In a small drone, a pressure sensor measures height, and gusts from the propellers upset it. Something has to calm the air at its vent while still letting slow pressure changes through. The place for it is a square fence under a plastic ceiling, 4.6 mm wide inside with rounded corners and 1.5 mm deep. The sensor's flat lid, with the vent in it, faces the ceiling from 2.15 mm below. The part is pushed in from below before the circuit board is fitted, and must stay there by itself while the craft is upright. Nothing may seep into the vent. 100,000 drones a year need one each.

Open-cell foam suits the vent: air creeps through its cells, but a short gust is damped. A plain square needs no mould, so it is cut from sheet on a steel-rule die.

The pad is 5 mm square, 0.2 mm larger on each side than the fence, and this squeeze holds it up without adhesive. Glue could close the cells or creep into the vent. The corners have a 0.8 mm radius to follow the fence.

At 3 mm thick it stands 1.5 mm out of the fence, and the sensor's lid presses 0.85 mm into it. That closes the gap round the vent despite small height errors, and leaves the cells open enough to breathe.

The model, in build123d:

```python
"""Barometer pad. Dry open-cell foam without adhesive. The frame holds it, and the barometer's lid presses 0.85 into it, so the vent breathes through its cells."""

from build123d import *

PAD_W, PAD_T, PAD_R = 5, 3, 0.8

with BuildPart() as pad:
    with BuildSketch():
        RectangleRounded(PAD_W, PAD_W, PAD_R)
    extrude(amount=PAD_T)

result = pad.part
```
